- Keeps a loose steel ball under the nose of a small robot car, so the ball can roll any way but not fall out when the car is lifted.
- Datum: ball centre, z up. The ball is 12 mm in diameter, weighs 7 g and stands on the floor at z −6.
- A separate lid lies on the cup's top at z 6.2 and takes the weight. Its spigot, 12.2 mm across, reaches 1.6 mm down into the cup.
- Two 2.2 mm thread-forming screws come down through the lid at x ±8.5 and end at z 1.25.
- The cup guides the ball sideways and has to clear floor joints 3 mm high.
- Runs dry, among dust and fluff.
- 10,000 a year.

A ball that rubs dry on its guide wants acetal, which slides well on steel and holds a formed thread. It is injection-moulded.

The ball goes in from above, so one core can form the whole room. Below the ball's middle the wall follows a sphere of 6.1 mm radius, 0.1 mm clear of the ball. Above it the bore opens by 1° for draft and for the lid's spigot.

The sphere is cut off at z −2.4. There the opening measures 11.2 mm, too small for the 12 mm ball, and the rim stays about 3.5 mm off the floor.

Outside, the cup is 15.6 mm at the top and tapers by 3° downward, leaving a wall of about 1.4 mm at the ball's middle. Two ears, 5.2 mm wide and deep, take the screws in 1.75 mm pilot holes. Each screw has more than 4 mm of thread in the plastic, and a small countersink starts it.

The model, in FreeCAD:

```python
"""Caster cup."""

from math import radians, tan
import FreeCAD as App
import Part
from FreeCAD import Vector

SIDES = (-1, 1)  # left, right
DRAFT = 1
BALL_D = 12
CASTER_SPAN, CUP_D, CUP_TOP, CUP_BOTTOM, BALL_PLAY, CUP_TAPER = 17, 15.6, 6.2, -2.4, 0.1, 3
CASTER_EAR_D = 5.2
CASTER_EAR_L = 5.2
PILOT_D = 1.75


def slope(degrees):
    return tan(radians(degrees))


def slot(width, z):
    x, y = CASTER_SPAN / 2, width / 2
    return Part.Wire([
        Part.LineSegment(Vector(-x, -y, z), Vector(x, -y, z)).toShape(),
        Part.Arc(Vector(x, -y, z), Vector(x + y, 0, z), Vector(x, y, z)).toShape(),
        Part.LineSegment(Vector(x, y, z), Vector(-x, y, z)).toShape(),
        Part.Arc(Vector(-x, y, z), Vector(-x - y, 0, z), Vector(-x, -y, z)).toShape(),
    ])


r = BALL_D / 2 + BALL_PLAY
height = CUP_TOP - CUP_BOTTOM
cup = Part.makeCone(CUP_D / 2 - height * slope(CUP_TAPER), CUP_D / 2, height, Vector(0, 0, CUP_BOTTOM))
rim = [e for e in cup.Edges if e.BoundBox.ZMax < CUP_BOTTOM + 0.1]
cup = cup.makeFillet(1.2, rim)

ears = Part.makeLoft([
    slot(CASTER_EAR_D - 2 * CASTER_EAR_L * slope(DRAFT), CUP_TOP - CASTER_EAR_L),
    slot(CASTER_EAR_D, CUP_TOP),
], True, True)
cup = cup.fuse(ears).removeSplitter()

# the lip under the ball's middle keeps it in
cup = cup.cut(Part.makeSphere(r, Vector(0, 0, 0), Vector(0, 0, 1), -90, 0, 360))
cup = cup.cut(Part.makeCone(r, r + CUP_TOP * slope(DRAFT), CUP_TOP))

for s in SIDES:
    x = s * CASTER_SPAN / 2
    cup = cup.cut(Part.makeCylinder(PILOT_D / 2, CASTER_EAR_L, Vector(x, 0, CUP_TOP - CASTER_EAR_L)))
    cup = cup.cut(Part.makeCone(PILOT_D / 2, PILOT_D / 2 + 0.25, 0.4, Vector(x, 0, CUP_TOP - 0.4)))

result = cup
Part.show(result)
```
